When our bench is stored on end, it stands partly on the tips of its two wheel forks. Design the plate that closes each tip and carries a rubber pad.

The tip is a steel channel, open on one side, 45.5 mm wide and 38 mm high outside, of 3 mm sheet. The plate must close it and stay within that width and height.

The pad is held by two M5 screws, 22 mm apart across the width and centred on the plate. Their ends reach 7 mm beyond the plate's outer face. The wheel's tread is 7 mm inside the tip, so neither plate nor screws may come near it. There is no room for nuts.

Each plate takes 133 N as the bench is set down. The thickness is yours; the fork's length can be adjusted for it. Build rate: 8,000 plates a year.

With no room for nuts, the screws need threads in the plate itself, and this sets its thickness. Steel of 5 mm gives an M5 screw one diameter of thread. The screw ends then stand 2 mm out of the inner face, still more than 5 mm from the wheel.

The outline has the channel's own height and width, 38 x 45.5 mm, so it closes the tip. Its 3 mm corner radii leave no sharp corners on the plate. The two holes are 22 mm apart on the centre line of the height.

The blank is punched from strip, as 8,000 a year pays for a simple die. The holes are drilled and tapped afterwards, since their tapping size is smaller than the plate is thick. The plate is welded across the fork, and the threads are masked when the whole is powder coated.

CAD program (CadQuery, mm):

```python
"""Fork plate."""

import cadquery as cq

SHEET = 3
FOOT_SCREW = 5
FORK_PLAY = 1.5  # the wheel's end play, which takes up the coat and the bends' scatter
FORK_TIP = 38
FORK_PLATE_T = 5
HUB_L = 38
BUMPER_R = 3
BUMPER_SCREW_PITCH = 22
SIDES = (-1, 1)
BUMPER_SCREWS = [(0, side * BUMPER_SCREW_PITCH / 2) for side in SIDES]
FORK_W = HUB_L + FORK_PLAY + 2 * SHEET


def slab(w, h, t):
    return cq.Workplane("XY").rect(w, h).extrude(t).edges("|Z").fillet(BUMPER_R)


plate = (
    slab(FORK_TIP, FORK_W, FORK_PLATE_T)
    .faces(">Z")
    .workplane(origin=(0, 0, FORK_PLATE_T))
    .pushPoints(BUMPER_SCREWS)
    .hole(FOOT_SCREW)  # tapped M5
)

result = plate
```
